- Carries a home robot's head joint and both arm drives, inside its chest. Datum: centre of the top face, front −y; mm.
- Four posts below, one M4 each: (±47, ±70).
- Head axis: z. Bearing housing below, four screws on a 60 circle; inner ring 28.8 across. Pinion at (0, 45).
- Arm axes: along x at z = −50. Housings inside, four screws on a 40 circle; inner rings 17.9 across; gears outside x = ±120. Pinions 45 lower.
- Three motors: 12 boss round the output; three M3 on a 31 circle centred 7 beyond the pinion, one hole farthest from the gear.
- Shell screws, x = ±38: front, 4.2 self-tapping from inside, y = −112, z = −12; rear, M4 from behind, y = 112, z = 10.
- From above, M4: collar (±104, ±27), head stops (±40.4, 10.4). Sensor standoffs, M3: (±20, 45). The sensor's lead, 2.5 thick, goes down at (−54, 26).
- Loads: arm 12 N, 65 outside its plate; head 30 N sideways at z = 310.
- 2,000 a year.

Three gear pairs need a 45 mm centre distance with no adjustment. Each pair's bearing and motor holes therefore lie in one flat face and are laser-cut together.

The arm axes are at right angles to the head's. Instead of bolting on side plates, the deck folds down at x = ±120, and one sheet of 2 mm S355 holds all three joints. The push on the head loads it most: 30 N × 0.31 m = 9.3 N m. From the side it puts 99 N on each pair of posts, 94 mm apart, and 2.6 N m on the sheet at the bearing housing's screws, 26 mm inside them. From the front or back the pairs are 140 mm apart and take 66 N, but the screws lie 49 mm inside them. That is the worst case: 3.2 N m on 62 mm³, or about 52 MPa.

The central hole is 30.8 mm, 1 mm clear of the turning inner ring all round, while the outer ring stays covered. Motor bosses sit in 12.1 mm holes, which centre them.

Two more flanges take the shells. The front one bends down and has plain holes for screws driven from inside. The rear one bends up and has clinch nuts, so the back comes off from outside. The collar and stop screws also get clinch nuts, because nobody can hold a nut under the finished deck.

The model, in CadQuery:

```python
"""Deck. Its underside is at z = 0, so heights on it are 2 more than in the brief; DECK_Z and SHOULDER_Z count from the floor."""

import math
import cadquery as cq

SHEET = 2
M3_CLEAR = 3.4
M4_CLEAR = 4.5
TAPPING_CLEAR = 3.2
STANDOFF_HOLE, NUT_HOLE = 4.2, 5.4  # for self-clinching M3 standoffs and M4 nuts
BEARINGS = {"6900": (10, 22, 6, 13.8), "6802": (15, 24, 5, 17.9), "6805": (25, 37, 7, 28.8), "F6801": (12, 21, 5, 14.9)}  # bore, outside, width, inner ring
POST_X = 60
POST_Y = 70
POST_W = 30
POST_SCREW = (13, 5)
SHELF_FLANGE = 20
DECK_Z, DECK_END, DECK_SIDE = 540, 112, 120
SHELL_SCREW_X, FLANGE_SCREW = 38, 11
ANGLE_HOLES = 40
COLLAR_SCREWS = [(s * 104, t * 27) for s in (1, -1) for t in (1, -1)]
SHOULDER_Z = 492
MODULE = 1
WHEEL_TEETH = 60
PINION_TEETH = 30
CENTRES = MODULE * (WHEEL_TEETH + PINION_TEETH) / 2
GEARBOX_OFFSET, GEARBOX_PCD = 7, 31
STOP_R, STOP_W, STOP_HEAD, OVERRUN = 39.5, 20, 7, 0.5  # a finger that turns with the head meets a screw's head so many degrees past the range; the finger's play on the head's shaft comes on top
PAN_RANGE = 85
SHOULDER_SCREW_R = 20
PAN_SCREW_R = 30
X, Y, Z = cq.Vector(1, 0, 0), cq.Vector(0, 1, 0), cq.Vector(0, 0, 1)


def polar(r, angle):
    return (r * math.cos(math.radians(angle)), r * math.sin(math.radians(angle)))


def corners(size):
    return [(s * size[0] / 2, t * size[1] / 2) for s in (1, -1) for t in (1, -1)]


def on_circle(r, count, first=45):
    return [polar(r, first + k * 360 / count) for k in range(count)]


def bend(centre, start, end, width, t=SHEET):
    """A square bend in sheet about centre, from the direction start to end; its inside radius is the thickness."""
    return (
        cq.Workplane(cq.Plane(centre, start, start.cross(end)))
        .moveTo(t, 0)
        .lineTo(2 * t, 0)
        .threePointArc(polar(2 * t, 45), (0, 2 * t))
        .lineTo(0, t)
        .threePointArc(polar(t, 45), (t, 0))
        .close()
        .extrude(width / 2, both=True)
    )


def spun(points, angle):
    c, s = polar(1, angle)
    return [(x * c - y * s, x * s + y * c) for x, y in points]


CAP_SCREWS = corners((2 * (POST_X - POST_SCREW[0]), 2 * POST_Y))


def flange(edge, out, rise, width, height, holes, d):
    """A square flange along X on a sheet lying from z = 0 up. edge: the middle of its outer face; rise: 1 up or -1 down; holes: (along, height), of diameter d."""
    t, up = SHEET, Z * rise
    centre = edge - out * (2 * t) + Z * (t / 2) + up * (1.5 * t)
    lip = (
        cq.Workplane(cq.Plane(edge + Z * (t / 2), up.cross(out), out))
        .moveTo(0, 1.5 * t + (height - 2 * t) / 2)
        .rect(width, height - 2 * t)
        .extrude(-t)
        .edges("|Y")
        .edges(">Z" if rise > 0 else "<Z")
        .fillet(3)
        .pushPoints(holes)
        .circle(d / 2)
        .cutThruAll()
    )
    return lip.union(bend(centre, up * -1, out, width))


SHELL_FLANGE_W = 2 * SHELL_SCREW_X + 20


def shell_flanges(end):
    """The front flange takes the front shell from behind; the rear one has nuts for the rear shell."""
    holes = [(s * SHELL_SCREW_X, FLANGE_SCREW) for s in (1, -1)]
    return [flange(Y * (side * end), Y * side, side, SHELL_FLANGE_W, SHELF_FLANGE, holes, d) for side, d in ((-1, M4_CLEAR), (1, NUT_HOLE))]


GEARMOTOR_HOLES = on_circle(GEARBOX_PCD / 2, 6, 30)[::2]
SHOULDER_MOTOR_HOLES = [(x, y - CENTRES - GEARBOX_OFFSET) for x, y in GEARMOTOR_HOLES]
PAN_MOTOR_HOLES = spun(SHOULDER_MOTOR_HOLES, 180)
PAN_STANDOFFS = [(s * ANGLE_HOLES / 2, CENTRES) for s in (1, -1)]
STOP_SCREWS = [p for s in (1, -1) for p in spun([(s * (STOP_W + STOP_HEAD) / 2, -STOP_R)], s * (PAN_RANGE + OVERRUN))]

t, width = SHEET, 76
axis = SHOULDER_Z - DECK_Z
x, y = DECK_SIDE - 2 * t, DECK_END - 2 * t

half = [(SHELL_FLANGE_W / 2, -y), (SHELL_FLANGE_W / 2, 4 - y), (POST_X + 4, -POST_Y - POST_W / 2), (x - 4, -width / 2), (x, -width / 2)]
half += [(a, -b) for a, b in half[::-1]]
windows = (
    cq.Workplane("XY")
    .pushPoints([(70, 0), (-70, 0)])
    .rect(40, 66)
    .pushPoints([(0, -68)])
    .rect(56, 46)
    .extrude(t)
    .edges("|Z")
    .fillet(10)
)
deck = cq.Workplane("XY").polyline(half + [(-a, -b) for a, b in half]).close().extrude(t).cut(windows)
for places, d in (([(0, 0)], BEARINGS["6805"][3] + 2), (CAP_SCREWS, M4_CLEAR), (COLLAR_SCREWS + STOP_SCREWS, NUT_HOLE), (on_circle(PAN_SCREW_R, 4), TAPPING_CLEAR),
                  (PAN_MOTOR_HOLES, M3_CLEAR), (PAN_STANDOFFS, STANDOFF_HOLE), ([(0, CENTRES)], 12.1)):
    deck = deck.pushPoints(places).circle(d / 2).cutThruAll()

for lip in shell_flanges(DECK_END):
    deck = deck.union(lip)

low = -CENTRES - GEARBOX_OFFSET - 24
for s in (1, -1):
    side = (
        cq.Workplane(cq.Plane((s * DECK_SIDE, 0, axis), Y * s, X * s))
        .polyline([(-width / 2, -axis - t), (-width / 2, 0), (-22, low), (22, low), (width / 2, 0), (width / 2, -axis - t)])
        .close()
        .extrude(-t)
        .edges("|X")
        .filter(lambda e: e.Center().z < axis + 1)
        .fillet(10)
    )
    for places, d in (([(0, 0)], 20.5), (on_circle(SHOULDER_SCREW_R, 4), TAPPING_CLEAR), (SHOULDER_MOTOR_HOLES, M3_CLEAR), ([(0, -CENTRES)], 12.1)):
        side = side.pushPoints(places).circle(d / 2).cutThruAll()
    deck = deck.union(bend((s * x, 0, -t), Z, X * s, width)).union(side)

result = deck
```
